A grease pump stands upright in an open pail because this part holds its tube in the middle. The datum is the plane of the pail's rim, 260 to 310 mm across its bead. Three M6 screws, equally spaced, pass inwards 10.5 mm below that plane to grip under the bead. Their nuts sit in brackets 38 mm wide, which are welded on top and need a flat ring from 232 to 300 mm in diameter. The tube runs in a collar with a 59 mm flange and a 40 mm spigot; a slotted nut, 58 mm across and 9 mm thick, clamps it from below and must stay above the rim's plane, clear of a full pail. The collar passes on up to 63 Nm of tilting, at which the pail itself tips. Rain and dust must stay out. Volume: 2,000 a year; tooling money is short.

A round dish at this volume suits spinning, which needs a former instead of draw tools. The 2 mm S355 sheet is ductile enough, and stronger than plain drawing steel where the collar tilts.

The rim is 315 mm across, so 311 mm inside clears the largest bead by only 0.5 mm a side. It reaches 19 mm below the pail's rim and covers the screws' line; three 7 mm holes are drilled there after spinning. The top is flat out to 301 mm for the brackets. Inside 220 mm it rises by 3 mm.

In the middle a boss 64 mm across lifts the clamped sheet, so that its underside is 10.5 mm above the rim's plane. The 9 mm nut hides inside it with 1.5 mm to spare. The boss also stiffens the seat. I estimate first yield at about 75 Nm, to be tested. Powder coating follows the welding.

CAD program (FreeCAD, mm):

```python
"""Lid. z = 0 is the lower edge of its rim, 19 below the plane of the pail's rim."""

import math

import FreeCAD as App
import Part
from FreeCAD import Vector

STRIP_T, STRIP_R = 2, 2  # the sheet's thickness, and the inner radius of its bends except the rim's
LID_D = 315
LID_H = 21
LID_R = 7
CROWN_D = 220
CROWN = 3
BOSS_D, LID_BOSS_H, BOSS_HOLE = 64, 31.5, 40.3
BRACKETS = 3
WING_Z = 8.5
RIM_HOLE = 7
DISC_D = 244
LID_LINE = [Vector(BOSS_HOLE / 2, 0, LID_BOSS_H - STRIP_T / 2),
            *[Vector(d / 2 - STRIP_T / 2, 0, z - STRIP_T / 2) for d, z in ((BOSS_D, LID_BOSS_H), (BOSS_D, LID_H + CROWN), (CROWN_D, LID_H), (LID_D, LID_H))],
            Vector(LID_D / 2 - STRIP_T / 2, 0, 0)]  # as thick as the brackets, since its boss holds the pump upright


def spun_line(points, thickness, offset):
    """The middle line with its corners rounded, moved sideways by offset; the lid's rim has the larger radius."""
    across = Vector(0, 1, 0)
    start = points[0] + (points[1] - points[0]).normalize().cross(across) * offset
    edges = []
    for before, corner, after in zip(points, points[1:], points[2:]):
        radius = LID_R - thickness / 2 if corner.x > DISC_D / 2 else STRIP_R + thickness / 2
        d1 = (corner - before).normalize()
        d2 = (after - corner).normalize()
        n1, n2 = d1.cross(across), d2.cross(across)
        half = d1.getAngle(d2) / 2
        setback = radius * math.tan(half)
        a = corner - d1 * setback + n1 * offset
        b = corner + d2 * setback + n2 * offset
        middle = corner + (d2 - d1).normalize() * (radius / math.cos(half) - radius) + (n1 + n2).normalize() * offset
        edges.append(Part.LineSegment(start, a).toShape())
        edges.append(Part.Arc(a, middle, b).toShape())
        start = b
    end = points[-1] + (points[-1] - points[-2]).normalize().cross(across) * offset
    edges.append(Part.LineSegment(start, end).toShape())
    return edges


def spun(points, thickness):
    upper = spun_line(points, thickness, thickness / 2)
    lower = spun_line(points, thickness, -thickness / 2)
    ends = [Part.makeLine(upper[0].Vertexes[0].Point, lower[0].Vertexes[0].Point),
            Part.makeLine(upper[-1].Vertexes[-1].Point, lower[-1].Vertexes[-1].Point)]
    section = Part.Face(Part.Wire(Part.sortEdges(upper + lower + ends)[0]))
    return section.revolve(Vector(0, 0, 0), Vector(0, 0, 1), 360)


lid = spun(LID_LINE, STRIP_T)
hole = Part.makeCylinder(RIM_HOLE / 2, 4 * STRIP_T, Vector(LID_D / 2 - 2 * STRIP_T, 0, WING_Z), Vector(1, 0, 0))
for i in range(BRACKETS):
    lid = lid.cut(hole.rotated(Vector(0, 0, 0), Vector(0, 0, 1), i * 360 / BRACKETS))

result = lid
Part.show(result)
```
